Please design the stopper for the filler of a robot's 290 ml water tank. The owner opens it at every filling, with wet hands and no tools, then carries the tank about at any angle.

The filler is a round 14 mm hole through a 2 mm wall. It lies in a recess 2 mm deep, which is 22.4 mm across round the hole and runs out to one side, ending 24 mm from the hole's centre. Nothing may stand above the recess, because the tank slides in under a deck 0.3 mm higher.

Stood on its end, the tank puts up to 210 mm of water on the stopper. Below the wall the tank is 36 mm deep. It breathes through a 1.5 mm hole of its own, 148 mm from the filler. We need 300,000 a year.

Silicone seals by its own squeeze, so the hole needs no thread or ring. It is pressed in a simple mould that parts at the flat top of the flange and tab, so nothing below is undercut.

The body is 14.7 mm across in the 14 mm hole, a grip of 0.35 mm all round, and tapers at its end to find the hole. It is hollow from below with walls of about 2.4 mm, so it gives way when pushed in. The water's push is small: 2.1 kPa x 154 mm² = 0.3 N.

A 22 mm flange, 1.8 mm thick, rests on the recess's floor and stays 0.2 mm below its edge. A tab 8 mm wide reaches 17 mm from the centre. That leaves 7 mm of the recess free for a fingernail to get under it.

The part in build123d (millimetres):

```python
"""Tank plug."""

from build123d import *

FILLER_D = 14


def outline(points, r=0):
    face = Face(Wire.make_polygon(points))
    face = face if face.normal_at().Z > 0 else Face(Wire.make_polygon(points[::-1]))
    return face.fillet_2d(r, face.vertices()) if r else face


def rect(x0, x1, y0, y1, r=0):
    return outline([(x0, y0), (x1, y0), (x1, y1), (x0, y1)], r)


def plate(sketch, z0, z1, on=Plane.XY):
    """A straight extrusion."""
    extrude([on * Pos(0, 0, z0) * f for part in (sketch if isinstance(sketch, list) else [sketch]) for f in part.faces()], z1 - z0, dir=on.z_dir)


def turned(points):
    """Adds the (r, z) outline, revolved about z."""
    revolve(Plane.XZ * outline(points), Axis.Z)


r = FILLER_D / 2
with BuildPart() as part:
    turned([(0, -0.2), (r + 4, -0.2), (r + 4, -2), (r + 0.35, -2), (r + 0.35, -6), (r - 0.6, -7), (r - 2, -7), (r - 2.2, -2), (0, -2)])
    plate(rect(r + 2, r + 10, -4, 4, 2), -1.2, -0.2)

result = part.part
```
